- Joins the stator and both end shields of a small motor that stands still inside a turning, oil-filled drum.
- Datum: the middle of the motor's length.
- Stator core: 92.06 mm across, from 22 mm on one side to 22 mm on the other. A 5 mm pin enters it radially at the datum, 7.5° from the first screw.
- Shields: 92.06 mm spigots that start at 41 mm on each side, with stop ledges at 50 mm. Each has three radial M4 threads at 45 mm, 120° apart.
- The stator's coil heads lie between 25.5 and 37.5 mm on each side. Oil must reach them to carry off their heat.
- The rotor's air gap is 0.3 mm, so core and shields must share one axis.
- The drum's bore, 108.2 mm, turns around it. Screw heads stand 3.1 mm high.
- Torque 0.77 Nm; 1.9 Nm at stall.
- 20,000 a year.

The loads are small. At stall the pin presses with 1.9 Nm/0.046 m, about 41 N, and on a 1 mm wall that is 41/(5 × 1) = 8 MPa. Thin DC01 sheet is enough, and at this volume one compound die can pierce every hole and cut the blank in a stroke. The blank is rolled and seam welded.

Rolling and welding leave the tube out of round, while the air gap is only 0.3 mm. So the bore is honed to 92 mm from end to end, seam included. Core and shields then sit 0.06 mm tight on one common surface.

The casing is 100 mm long, to meet both ledges. Six 14 mm openings at each end are centred 32 mm from the middle. They span 25 to 39 mm, right over the coil heads, and stay clear of core and spigots.

Outside it measures 94 mm. With the screw heads that makes a radius of 50.1 mm, 4 mm clear of the turning drum.

CAD program (CadQuery, mm):

```python
"""Motor casing. z runs along the motor from one end; the brief's datum, the middle, is at z = 52."""

import cadquery as cq

MOTOR_L = 104
STATOR_D = 92
SLOTS = 24
SHIELD_LIP = 2
CASING_T, VENTS, VENT_D, VENT_AT = 1, 6, 14, 20
PEG_D = 5
PEG_ANGLE = 180 / SLOTS
SCREWS = 3
SCREW_HOLE = 4.5
SCREW_AT = 7

casing = (
    cq.Workplane("XY", origin=(0, 0, SHIELD_LIP))
    .circle(STATOR_D / 2 + CASING_T)
    .circle(STATOR_D / 2)
    .extrude(MOTOR_L - 2 * SHIELD_LIP)
)

for count, d, z, first in (SCREWS, SCREW_HOLE, SCREW_AT, 0), (VENTS, VENT_D, VENT_AT, 180 / VENTS):
    holes = (
        cq.Workplane("YZ")
        .pushPoints([(0, z), (0, MOTOR_L - z)])
        .circle(d / 2)
        .extrude(STATOR_D)
    )
    for i in range(count):
        casing = casing.cut(holes.rotate((0, 0, 0), (0, 0, 1), first + i * 360 / count))

peg_hole = (
    cq.Workplane("YZ")
    .center(0, MOTOR_L / 2)
    .circle(PEG_D / 2)
    .extrude(STATOR_D)
    .rotate((0, 0, 0), (0, 0, 1), PEG_ANGLE)
)

result = casing.cut(peg_hole)
```
